Design the hub between a drive shaft and a bought press-on tyre. Measure from the reducer's mounting face, outward.

- Shaft: 25.04 mm diameter, up to 83.5 mm. Its 8 mm wide key stands 3 mm proud, from 49 to 81 mm.
- The hub bears on a spacer at 47 mm, and a 44 mm cap clamps it at 84 mm.
- Tyre: steel band of 150 mm bore, 50 mm wide, 200 mm outside; it wants about 0.2 mm of press. Its middle must be at 57 mm, to spare the bearings.
- A fixed bearing nose, 70 mm in diameter, reaches out to 45 mm. The plate behind it ends at 26 mm.
- Four M6 screws with 10 mm heads, on a 100 mm circle behind the hub, must be reachable with the wheel fitted.
- Wheel load 2.6 kN, peak torque 160 N m.
- The wheel must come off for a new tyre. 200 are needed a year.

The tyre has to sit from 32 to 82 mm, but the bearing nose fills the middle up to 45 mm. So the hub is dished: a 126 mm recess lets the rim reach back over the nose, and the web starts at 47 mm, 2 mm clear of it. The rim is still 12 mm thick over the recess.

It is turned from C45 bar. Tyre seat and bore are cut in one chucking, so the wheel runs true. The seat is 150.22 mm, which gives the tyre its press, with 1 mm chamfers to start it. The 25 mm bore presses on the shaft by 0.04 mm. A broached keyway, 8 mm wide and 3.3 mm deep, clears the key's top.

Four 14 mm holes on the 100 mm circle pass the 10 mm screw heads and the key that turns them. They are tapped M16 right through, so that they also take a puller, which pushes on the shaft's end. Plain holes would give it no hold, as the fixed plate stands in the way of nuts behind the web. The bore's press holds with about 50 kN (160 MPa on 2,540 mm², friction 0.12); that is 12.5 kN on each of four screws, or 80 MPa on their 157 mm². A 50 mm boss stands 2 mm out to 84 mm, where the cap clamps.

The model, in OpenSCAD:

```openscad
// Wheel hub. Seat for a press-on tyre 200 x 50 / 150; keyway to DIN 6885. The four holes let the reducer's screws through, and are tapped M16 to take a puller.

$fn = 192;

WHEEL_W = 50;
HUB_D = 150;
HUB_START = 47;
HUB_END = 84;
HUB_BORE = 25;
HUB_BOSS = 50;
HUB_DISH = 126;
HUB_HOLE_D = 14;  // drilled for M16, tapped right through
TYRE_PRESS = 0.22;
RIM_START = 32;
KEY_W = 8;
KEYWAY_DEPTH = 3.3;
REDUCER_PCD = 100;
LEAD_IN = 0.5;
RIM_END = RIM_START + WHEEL_W;
eps = 0.01;

// A round piece, from the (diameter, z) pairs of half its section.
module turned(points) {
    rotate_extrude()
        polygon([for (p = points) [p[0] / 2, p[1]]]);
}

HUB_SEAT = HUB_D + TYRE_PRESS;
HUB_KEYWAY = HUB_BORE / 2 + KEYWAY_DEPTH;

module hub() {
    difference() {
        turned([
            [HUB_BORE + 2 * LEAD_IN, HUB_START],
            [HUB_DISH - 8, HUB_START],
            [HUB_DISH, HUB_START - 4],
            [HUB_DISH, RIM_START],
            [HUB_SEAT - 2, RIM_START],
            [HUB_SEAT, RIM_START + 1],
            [HUB_SEAT, RIM_END - 1],
            [HUB_SEAT - 2, RIM_END],
            [HUB_BOSS, RIM_END],
            [HUB_BOSS, HUB_END - 1],
            [HUB_BOSS - 2, HUB_END],
            [HUB_BORE, HUB_END],
            [HUB_BORE, HUB_START + LEAD_IN]
        ]);

        translate([0, -KEY_W / 2, HUB_START - eps])
            cube([HUB_KEYWAY, KEY_W, HUB_END - HUB_START + 2 * eps]);

        for (a = [45 : 90 : 315])
            rotate([0, 0, a])
                translate([REDUCER_PCD / 2, 0, HUB_START - eps])
                    cylinder(d = HUB_HOLE_D, h = RIM_END - HUB_START + 2 * eps);
    }
}

hub();
```
